Requirements for the shaft of a 5,000 rpm servo motor, which is also its output. Positions run rearward from the flange face.

- Output end: 16 mm, from −40 to the pilot's top at −2.8; key 5 × 5 × 25 starting at −33.5; M5 thread in the tip
- Front bearing: bore 17, from 8 to 22
- Rotor stack with a ring at each end: bore 20, from 32 to 89.8, pressed on from the rear
- Rear bearing: bore 15, from 102.4 to 113.4
- Encoder: 1:3 cone, 9 mm at its mouth, at 118; drawn in by an M4 screw
- Belt pull 680 N at −20; torque up to 7.91 N m
- The bearing seats, rotor seat and cone must run true to each other, as the rotor turns in 0.5 mm of air

We build 20,000 motors a year.

The pull bends the shaft most at the front bearing: 680 N × 35 mm on a 17 mm section is 49 MPa. C45 carries that easily, so the standard bores can set the diameters.

A 23 mm collar from 22 to 32 is the one high point, and it stops the front bearing on one side and the rotor on the other. Behind it the steps fall from 20 to 19.4, 15 and 14 mm, so everything behind the collar slides on from the rear.

The blank is turned from both ends. The rotor's seat is knurled to 20.02 mm for grip, and the bearing seats are 0.01 mm over the bores. These fits are ground between 60° centres, and the cone last, from the ground journals. The rear centre is cut in the cone's mouth, which keeps the tailstock off the cone.

The keyway is 3 mm deep and open at the tip. Its curved run-out ends just before the step to 17 mm.

The model, in FreeCAD:

```python
"""Shaft."""

import math
import FreeCAD as App
import Part
from FreeCAD import Vector

LEAD_IN = 0.5
PITCH, TAP_LEAD = {3: 0.5, 4: 0.7, 5: 0.8}, 3  # coarse threads; pitches at a tap's tip that cut no full thread
PILOT_H = 2.8
FRONT_BORE = 17
FRONT_W = 14
FRONT_Z = 8
REAR_BORE = 15
REAR_W = 11
REAR_Z = 102.4
SHEET = 0.35
SHEETS = 148
STACK_Z = 35
STACK_L = SHEET * SHEETS
STACK_END = STACK_Z + STACK_L
CORE_BORE = 20
CORE_FIT = 0.02
RING_T = 3
SHAFT_D, SHAFT_OUT, TIP_CHAMFER, TIP_THREAD, TIP_THREAD_L, CENTRE_D = 16, 40, 0.8, 5, 12.5, 6.2
KEYWAY_W = 4.98
KEY_DEPTH = 3
KEY_L, KEY_BACK, KEY_CUTTER = 25, 6.5, 13
COLLAR_D, NECK_D, STUB_D, SHAFT_END, BEARING_FIT = 23, 19.4, 14, 118, 0.01
TAPER_D, TAPER_END_D, TAPER_L, TAPER_CLEAR, CENTRE_THREAD_L = 9, 6.5, 7.5, 1.5, 8  # encoder's 1:3 cone
GUARD_D = 10  # a 60 degree centre in the cone's mouth keeps the tailstock off it


def tan(degrees):
    return math.tan(math.radians(degrees))


def section(corners):
    """A half section (radius, z) to revolve about Z."""
    points = [Vector(r, 0, z) for r, z in corners]
    return Part.Face(Part.makePolygon(points + points[:1]))


def revolved(corners):
    return section(corners).revolve(Vector(0, 0, 0), Vector(0, 0, 1), 360)


def tap_drill(d):
    return {3: 2.5, 4: 3.3, 5: 4.2}[d]


def tapped_depth(d, thread):
    """How far the tap's tip goes for that length of full thread."""
    return thread + TAP_LEAD * PITCH[d]


def drilled_depth(d, thread):
    """Depth of the tap drill's full diameter."""
    return tapped_depth(d, thread) + 1.6 * PITCH[d]


def blind_hole(steps):
    """A hole from z = 0 down through steps (diameter, depth), with its drill point."""
    d, depth = steps[-1]
    tops = [0, *(z for _, z in steps)]
    wall = [(d / 2, -z) for (d, bottom), top in zip(steps, tops) for z in (top, bottom)]
    return revolved([(0, 0), *wall, (0, -depth - d / 2 / tan(70))])


def tapped_hole(d, thread):
    return blind_hole([(d, tapped_depth(d, thread)), (tap_drill(d), drilled_depth(d, thread))])


RING_Z = [STACK_Z - RING_T, STACK_END]
CORE_SEAT_END = STACK_END + RING_T + 1
KEY_Z = KEY_BACK - SHAFT_OUT


def shaft_profile():
    """The shaft's outside (radius, z), from the tip to the encoder's end."""
    end, front, core, rear = SHAFT_D / 2, (FRONT_BORE + BEARING_FIT) / 2, (CORE_BORE + CORE_FIT) / 2, (REAR_BORE + BEARING_FIT) / 2
    collar, neck, stub, shoulder, rear_end = COLLAR_D / 2, NECK_D / 2, STUB_D / 2, FRONT_Z + FRONT_W, REAR_Z + REAR_W
    return [(end - TIP_CHAMFER, -SHAFT_OUT), (end, TIP_CHAMFER - SHAFT_OUT), (end, -PILOT_H), (front, LEAD_IN - PILOT_H), (front, shoulder), (collar - 0.3, shoulder), (collar, shoulder + 0.3),
            (collar, RING_Z[0] - 0.3), (collar - 0.3, RING_Z[0]), (core, RING_Z[0]), (core, CORE_SEAT_END), (neck, CORE_SEAT_END + 1.5), (neck, REAR_Z - 0.3), (neck - 0.3, REAR_Z),
            (rear, REAR_Z), (rear, rear_end), (stub, rear_end + 1), (stub, SHAFT_END - LEAD_IN), (stub - LEAD_IN, SHAFT_END)]


floor, run_out, cone_end = SHAFT_D / 2 - KEY_DEPTH, KEY_Z + KEY_L, SHAFT_END - TAPER_L
shaft = revolved([(0, -SHAFT_OUT), *shaft_profile(), (0, SHAFT_END)])
tip = Vector(0, 0, -SHAFT_OUT)
shaft = shaft.cut(tapped_hole(TIP_THREAD, TIP_THREAD_L).rotated(Vector(0, 0, 0), Vector(1, 0, 0), 180).translated(tip))
shaft = shaft.cut(Part.makeCone(CENTRE_D / 2, 0, CENTRE_D / 2 / tan(30), tip))

# Open keyway with a curved run-out
side = -KEYWAY_W / 2
a = Vector(floor, side, run_out - SHAFT_OUT)
b = Vector(floor, side, run_out)
top = Vector(floor + KEY_CUTTER / 2, side, run_out + KEY_CUTTER / 2)
c = Vector(floor + KEY_CUTTER, side, run_out)
d = Vector(floor + KEY_CUTTER, side, run_out - SHAFT_OUT)
keyway = Part.Wire([
    Part.LineSegment(a, b).toShape(),
    Part.Arc(b, top, c).toShape(),
    Part.LineSegment(c, d).toShape(),
    Part.LineSegment(d, a).toShape(),
])
shaft = shaft.cut(Part.Face(keyway).extrude(Vector(0, KEYWAY_W, 0)))

# Cone and thread for the encoder
shaft = shaft.cut(revolved([(0, SHAFT_END), (TAPER_D / 2, SHAFT_END), (TAPER_END_D / 2, cone_end), (TAPER_END_D / 2, cone_end - TAPER_CLEAR), (0, cone_end - TAPER_CLEAR)]))
shaft = shaft.cut(Part.makeCone(GUARD_D / 2, 0, GUARD_D / 2 / tan(30), Vector(0, 0, SHAFT_END), Vector(0, 0, -1)))
shaft = shaft.cut(tapped_hole(4, CENTRE_THREAD_L).translated(Vector(0, 0, cone_end - TAPER_CLEAR)))

result = shaft
Part.show(result)
```
